This insulator brings a 13.2 kV conductor through a steel tank cover: 95 kV impulse, rain, ordinary inland dirt.

Datum is the underside by which it rests, 4 mm above the cover, on a washer 55 to 70 across and a gasket 70.5 to 85 across. The cover's hole is 54; a paper sleeve, wound to suit, centres the insulator in it. Below the cover, a ring of 53 bore draws the insulator down with 8 kN through a garter spring, 8 mm thick, centred 28 below the datum. Cold oil stands 220 below the datum and must cover the lower end.

A rod in a 15 mm tube runs through. At the top, a metal cap presses with 2.4 kN on a washer 11.5 to 26 across and a seal 27 to 36 across. The cap is 45 across, and its skirt, 40.5 inside, hangs round the insulator's neck to 2 below the top face. Springs on the rod press back with the same force on the lower end, through a washer 40 across. A pin through the rod, 5 x 24, lies 10 below that top face and must be kept from turning. Leave at least 140 mm of air from cap to cover. 800 a year.

Weather and hot oil on one body suggest glazed porcelain. At 800 a year I turn it from a wet pug, as every shape but one slot is round.

The shank is 50 across, which the sleeve brings to 53.5 in the 54 hole. It runs 245 down, 25 mm under the cold oil. A 92 flange covers the gasket.

The garter spring lies in a round groove with rounded lips, so it beds all round and has no sharp corner to start a crack. The groove leaves 42 mm outside a 16 bore: 8,000 / 1,176 = 6.8 MPa of tension.

The top face is 139 up. Four sheds, 90 down to 75 across, make the air path to the cover nearly 150 mm and the surface path about 265. The wider sheds lie below.

The pin sits in a slot 25 x 5.6 and 14 deep. It ends inside the 27 mm bore of the seal, whose face stays whole. The bearing faces are ground after firing.

CAD program (OpenSCAD, mm):

```openscad
// HV porcelain.

$fn = 96;
ARC_STEP = 10;  // degrees per facet of the profile's arcs
eps = 0.01;

HV_FLANGE_D = 92;
HV_FLANGE_H = 15;
HV_TOP = 139;
HV_NECK_D = 38;
SHED_FIRST = 35.5;
SHED_PITCH = 29.5;
SHED_TIP = 8;
SHED_RISE = 5;
SHED_D = [90, 86, 80, 75];
HV_CORE_D = [53, 49, 45, 42];
HV_SHANK_D = 50;
HV_SHANK_L = 245;  // ends under the oil at -25 C too
HV_BORE = 16;
HV_ROOT_R = 2;
GARTER_D = 8;
GARTER_DOWN = 28;
GARTER_PLAY = 0.2;
GARTER_LIP_R = 1.5;
HV_SLOT = [25, 5.6, 14];
HV_SLOT_R = 1;

function arc(centre, r, from, to) =
    let (n = ceil(abs(to - from) / ARC_STEP))
    [for (i = [0:n]) let (a = from + (to - from) * i / n) centre + r * [cos(a), sin(a)]];

// The arc that rounds the corner at b, on the way from a to c.
function rounded(a, b, c, r) =
    let (
        d = (b - a) / norm(b - a),
        e = c - b,
        turn = atan2(cross(d, e), d * e),
        start = atan2(d[1], d[0]) - 90 * sign(turn),
        centre = b - r * tan(abs(turn) / 2) * d - r * [cos(start), sin(start)]
    )
    arc(centre, r, start, start + turn);

// An outline through corners [u, v] or [u, v, radius].
module outline(corners) {
    n = len(corners);
    points = [for (c = corners) [c[0], c[1]]];
    polygon([
        for (i = [0:n - 1])
            each len(corners[i]) == 3
                ? rounded(points[(i + n - 1) % n], points[i], points[(i + 1) % n], corners[i][2])
                : [points[i]]
    ]);
}

shank = HV_SHANK_D / 2;
flange = HV_FLANGE_D / 2;
cores = [for (d = concat(HV_CORE_D, [HV_NECK_D])) d / 2];

// Garter groove with rounded lips, from the bottom up
groove = [shank + GARTER_PLAY * cos(45), GARTER_PLAY * sin(45) - GARTER_DOWN];
groove_r = GARTER_D / 2 + GARTER_PLAY;
lip_x = shank - GARTER_LIP_R;
lip_a = acos((groove[0] - lip_x) / (groove_r + GARTER_LIP_R));
lip_dy = (groove_r + GARTER_LIP_R) * sin(lip_a);
groove_points = concat(
    arc([lip_x, groove[1] - lip_dy], GARTER_LIP_R, 0, lip_a),
    arc(groove, groove_r, 180 + lip_a - ARC_STEP, 180 - lip_a + ARC_STEP),
    arc([lip_x, groove[1] + lip_dy], GARTER_LIP_R, -lip_a, 0)
);

sheds = [
    for (k = [0:len(SHED_D) - 1])
        let (r = SHED_D[k] / 2, under = SHED_FIRST + k * SHED_PITCH - SHED_TIP / 2)
        each [
            [cores[k], under, 3],
            [r, under - 1, 3.5],
            [r, under + SHED_TIP - 1, 4.5],
            [cores[k + 1], under + SHED_TIP + SHED_RISE, 4]
        ]
];

corners = concat(
    [[HV_BORE / 2, -HV_SHANK_L], [shank, -HV_SHANK_L, 4]],
    groove_points,
    [
        [shank, 0, HV_ROOT_R],
        [flange, 0, 1.5],
        [flange, HV_FLANGE_H, 4],
        [cores[0], HV_FLANGE_H + 5, 4]
    ],
    sheds,
    [[HV_NECK_D / 2, HV_TOP, 1], [HV_BORE / 2, HV_TOP]]
);

module porcelain() {
    difference() {
        rotate_extrude() outline(corners);
        translate([0, 0, HV_TOP - HV_SLOT[2]])
            linear_extrude(HV_SLOT[2] + eps)
                offset(r = HV_SLOT_R)
                    square([HV_SLOT[0] - 2 * HV_SLOT_R, HV_SLOT[1] - 2 * HV_SLOT_R], center = true);
    }
}

porcelain();
```
